The cover of a robotic mower's electronics tub keeps out water jets (IP56) and carries the floating shell; 20,000 a year. From the ground under the rear axle (x forward, y left, z up, mm), the tub's rim lies at z=155 on a half-outline from (-88,120,R35) to (380,134,R55), with a Ø4 sponge cord 2.2 outside it on z=150 and fourteen 4.2 screws, 9 outside it at x=-45,50,140,230,315 and at (-97,±45),(389,±45); the lift inside reaches z=222. On top stand Ø15 buffers on M4 screws from tub columns ending at z=184 with an O-ring 6 x 1.5 in their tops, at (-50,±82),(330,±76), z=188, each pulling 45 N up and 32 N sideways inside Ø40 stop rims at z=181 that allow 8 mm; a console, sealed on z=230 by a foam gasket 2 mm thick when squeezed, which runs round its plug and screws, screwed at (151,±40),(175,±31),(209,±31), board z=238, plug (193,0); a stop key pressed with 50 N onto (122,0,230), guided at y=±26; sensor boards under it and under magnets at (46,±70,233); Ø2.5 rain pins at (80,±3.5); an M12 vent at (-30,0).

The lid has to be tight, yet pass on a key press and the shell's position. Magnets work through a closed plastic wall, so neither needs a moving part through it. I mould it in PP-GF30, which is stiff and takes up little water, with 4 mm walls.

A tongue all round reaches down to z=152.8 and squeezes the 4 mm cord by 30 %. Ears spread the load of the 14 screws. The main roof lies at z=178. A hump rises to z=230, which leaves its ceiling at 226, above the lift.

Each buffer stands on a Ø24 pedestal, whose flank meets the Ø40 rim after 8 mm. A low funnel on top guides the buffer into place. Bosses under the hump hold the sensor boards, and those on top set the console's height. Collars and pins locate the stop key and its springs. The rain pins stand on a raised pad with bores for O-rings. Four ribs stiffen the low roof from below.

The part in FreeCAD (millimetres):

```python
"""Lid."""

import math
import FreeCAD as App
import Part
from FreeCAD import Vector

DRAFT, BOSS_DRAFT, RIB_DRAFT = 1.5, 1.0, 0.7
PRESS = 0.04  # interference of a seat
PILOT = {2.2: 1.7, 2.9: 2.3, 3.5: 2.8, 4.2: 3.3, "M4": 5 - PRESS}  # M4: a brass insert, drawn at the root of its knurl
CLEAR = {2.2: 2.7, 2.9: 3.4, 3.5: 4.0, 4.2: 4.8, "M4": 4.5}
BOSS = {2.2: 6.0, 2.9: 6.2, 3.5: 7.5, 4.2: 9.0, "M4": 9.0}
POSTS = [(-50, 82), (330, 76)]
POST_D = 15
SHELL_MAGNET = (46, 70)
TUB = [(-88, 120, 35), (380, 134, 55)]
GROOVE_Z = 150
RIM_Z = 155
RIM_OUT = 7
SEAL_OUT = 2.2
SEAL_CORD = 4
LID_SCREWS_X, LID_SCREWS_Y, LID_SCREW_OUT = [-45, 50, 140, 230, 315], 45, 9
LID_WALL, LID_Z, HUMP, HUMP_Z = 4.0, 178, [(22, 96, 22), (284, 96, 30)], 230
PEDESTAL_D = 24
PEDESTAL_Z = 188
VENT_AT = (-30, 0)
PCB = 1.6
HALL_HOLE = 13.5
HALL_BOSS = 5
HALL_SENSOR = (2.1, 2.2)
DISPLAY_X = 193
CONSOLE_BOARD_Z = 238
CONSOLE_SCREWS = [(175, 31), (209, 31)]
BOARD_PROPS = [(152, 12), (152, 30)]
CORNER_SCREWS = [(151, 40)]
CONSOLE_BOSS = 7
STOP_X = 122
STOP_PINS = 26
STOP_PIN_TOP = 248
RAIN_X, RAIN_Y, RAIN_PAD, RAIN_D = 80, 3.5, 4, 2.5


def tan(degrees):
    return math.tan(math.radians(degrees))


def both(spots):
    """Each spot and its mirror image on the right side."""
    return [(x, side * y) for x, y in spots for side in (1, -1)]


def outline(half, z, inset=0.0):
    """A wire at z, symmetric about the x axis, from the corners (x, y, radius) of its left half."""
    corners = [(x, -y, r) for x, y, r in half] + half[::-1]
    points = [Vector(x, y, z) for x, y, _ in corners]
    count = len(points)
    bends = []
    for i, (_, _, r) in enumerate(corners):
        before = (points[i] - points[i - 1]).normalize()
        after = (points[(i + 1) % count] - points[i]).normalize()
        n1, n2 = Vector(before.y, -before.x, 0), Vector(after.y, -after.x, 0)  # outward normals of the two sides
        diagonal = (n1 + n2) * (1 / (1 + n1.dot(n2)))
        if r:
            centre, radius = points[i] - diagonal * r, r - inset
            bends.append([centre + n * radius for n in (n1, (n1 + n2).normalize(), n2)])
        else:
            bends.append([points[i] - diagonal * inset])
    edges = []
    for i, bend in enumerate(bends):
        if len(bend) == 3:
            edges.append(Part.Arc(*bend).toShape())
        edges.append(Part.LineSegment(bend[-1], bends[(i + 1) % count][0]).toShape())
    return Part.Wire(edges)


def oblong(x, length, width, radius):
    return [(x - length / 2, width / 2, radius), (x + length / 2, width / 2, radius)]


def prism(half, inset, z0, z1, draft=DRAFT):
    """The outline at z0, drawn to z1 and narrowing by the draft."""
    tip = outline(half, z1, inset + abs(z1 - z0) * tan(draft))
    return Part.makeLoft([outline(half, z0, inset), tip], True, True)


def round_top(shape, z, radius):
    return shape.makeFillet(radius, [e for e in shape.Edges if e.CenterOfMass.z > z - 0.01])


def rod(at, d, z0, z1):
    return Part.makeCylinder(d / 2, abs(z1 - z0), Vector(*at, min(z0, z1)))


def boss(at, d, root, tip, draft=BOSS_DRAFT):
    """A drafted round, d across at its tip."""
    height = abs(tip - root)
    return Part.makeCone(d / 2 + height * tan(draft), d / 2, height, Vector(*at, root), Vector(0, 0, tip - root))


def rib(a, b, root, tip, thick):
    """A drafted rib from a to b, of that thickness at its tip."""
    length, turn = math.dist(a, b), math.degrees(math.atan2(b[1] - a[1], b[0] - a[0]))
    foot = oblong(length / 2, length, thick + 2 * abs(tip - root) * tan(RIB_DRAFT), 0)
    return prism(foot, 0, root, tip, RIB_DRAFT).rotated(Vector(0, 0, 0), Vector(0, 0, 1), turn).translated(Vector(*a, 0))


def tub_half_width(x):
    (x0, y0, _), (x1, y1, _) = TUB
    return y0 + (y1 - y0) * (x - x0) / (x1 - x0)


def lid_screws():
    ends = [(TUB[0][0] - LID_SCREW_OUT, LID_SCREWS_Y), (TUB[1][0] + LID_SCREW_OUT, LID_SCREWS_Y)]
    return both([(x, tub_half_width(x) + LID_SCREW_OUT) for x in LID_SCREWS_X] + ends)


def at_lid_screws(shape):
    """A copy on each lid screw, with its x toward the tub."""
    turns = [0 if x < TUB[0][0] else 180 if x > TUB[1][0] else math.copysign(90, -y) for x, y in lid_screws()]
    return [shape.rotated(Vector(0, 0, 0), Vector(0, 0, 1), turn).translated(Vector(*at, 0)) for at, turn in zip(lid_screws(), turns)]


def hall_holes(place):
    spots = [place.multVec(Vector(way * HALL_HOLE, 0, 0)) for way in (1, -1)]
    return [(p.x, p.y) for p in spots]


def groove_ring(out, half_width, root, tip):
    """A drafted ring along the tub's rim, out from its wall."""
    return prism(TUB, -out - half_width, root, tip).cut(prism(TUB, half_width - out - abs(tip - root) * tan(DRAFT), tip, root))


def lid_body(inset):
    foot = RIM_Z - 5 * bool(inset)
    body = prism(TUB, inset - (RIM_Z - foot) * tan(5), foot, LID_Z - inset, 5)
    body = round_top(body, LID_Z - inset, 7 - inset)
    hump = prism(HUMP, inset - 2.5, LID_Z - 8, HUMP_Z - inset, 2.5)
    hump = round_top(hump, HUMP_Z - inset, 7 - inset)
    pedestals = [boss(at, PEDESTAL_D - 2 * inset, LID_Z - 8, PEDESTAL_Z - inset) for at in both(POSTS)]
    pad = prism(oblong(RAIN_X, 17 - 1.6 * inset, 28 - 1.6 * inset, 5 - inset), 0, HUMP_Z - 6, HUMP_Z + RAIN_PAD - inset, 3)
    return body.fuse([hump, *pedestals, pad]).removeSplitter()


def lid_hall_places():
    """The Hall boards that hang under the lid: under the stop key, and under the shell's two magnets. Each of these two lies midway between a board's sensors,
    whose difference tells the shift along the board and is nil at rest, whatever the gap; the boards lie at right angles, so a knock from any side shows."""
    z = HUMP_Z - LID_WALL - HALL_BOSS

    def hanging(x, y, turn):
        return App.Placement(Vector(x, y, z), App.Rotation(Vector(1, 0, 0), 180) * App.Rotation(Vector(0, 0, 1), turn))

    shift = App.Placement(Vector(0, -HALL_SENSOR[1], 0), App.Rotation())
    return [hanging(STOP_X, 0, 90)] + [hanging(x, y, math.copysign(45, y)) * shift for x, y in both([SHELL_MAGNET])]


def make_lid():
    ceiling, top = HUMP_Z - LID_WALL, RIM_Z + LID_WALL
    halls = [at for place in lid_hall_places() for at in hall_holes(place)]
    rim = prism(TUB, -RIM_OUT, RIM_Z, top)
    ears = at_lid_screws(prism(oblong(2, 15, 11, 3.5), 0, RIM_Z, top, BOSS_DRAFT))
    lid = lid_body(0).fuse([rim, *ears]).removeSplitter()
    lid = lid.cut(lid_body(LID_WALL))

    added = [groove_ring(SEAL_OUT, 1.3, RIM_Z, GROOVE_Z + 0.7 * SEAL_CORD)]  # the tongue squeezes the sponge cord by 30 %
    stiffeners = [rib((x, -140), (x, 140), LID_Z - 2, LID_Z - 13, 2) for x in (-70, -10, 300, 348)]
    middle = lid_body(LID_WALL / 2)
    added += [wall.common(middle) for wall in stiffeners]
    added += [boss(at, BOSS[2.2], ceiling + 1, ceiling - HALL_BOSS) for at in halls]
    added += [boss(at, 4, HUMP_Z - 1, CONSOLE_BOARD_Z) for at in both(BOARD_PROPS)]
    added += [boss(at, CONSOLE_BOSS, HUMP_Z - 1, CONSOLE_BOARD_Z) for at in both(CONSOLE_SCREWS)]
    added += [boss(at, CONSOLE_BOSS, HUMP_Z - 1, CONSOLE_BOARD_Z + PCB) for at in both(CORNER_SCREWS)]
    for at in both([(STOP_X, STOP_PINS)]):  # a collar locates the stop spring, and a pin the key
        added.append(boss(at, 8.2, HUMP_Z - 1, HUMP_Z + 2.5).cut(boss(at, 6, HUMP_Z + 3, HUMP_Z)))
        added.append(boss(at, 3.9, HUMP_Z - 1, STOP_PIN_TOP, 0.5))
    funnel = Part.makeCone(PEDESTAL_D / 2, PEDESTAL_D / 2 - 0.05, 2).cut(Part.makeCone(POST_D / 2 + 0.3, POST_D / 2 + 2.3, 2))  # leads a post onto its pedestal
    added += [funnel.translated(Vector(*at, PEDESTAL_Z)) for at in both(POSTS)]
    lid = lid.fuse(added).removeSplitter()

    holes = [rod(at, CLEAR[4.2], 150, 165) for at in lid_screws()] + [rod(at, PILOT[2.2], 215, ceiling + 1.2) for at in halls]
    for at in both(CONSOLE_SCREWS + CORNER_SCREWS):
        holes += [rod(at, CLEAR[2.9], 220, 240), rod(at, 6.2, 220, ceiling + 1)]
    holes += [rod(at, CLEAR[4.2], LID_Z, 195) for at in both(POSTS)]
    for at in both([(RAIN_X, RAIN_Y)]):  # with a bore for an O-ring
        holes += [rod(at, RAIN_D - 0.02, 225, 240), rod(at, RAIN_D + 1.6, HUMP_Z + RAIN_PAD - 1.4, 240)]
    holes += [rod(VENT_AT, 12.3, 170, 185), prism(oblong(DISPLAY_X, 16, 26, 3), 0, HUMP_Z + 1, 225)]
    return lid.cut(holes).removeSplitter()


result = make_lid()
Part.show(result)
```
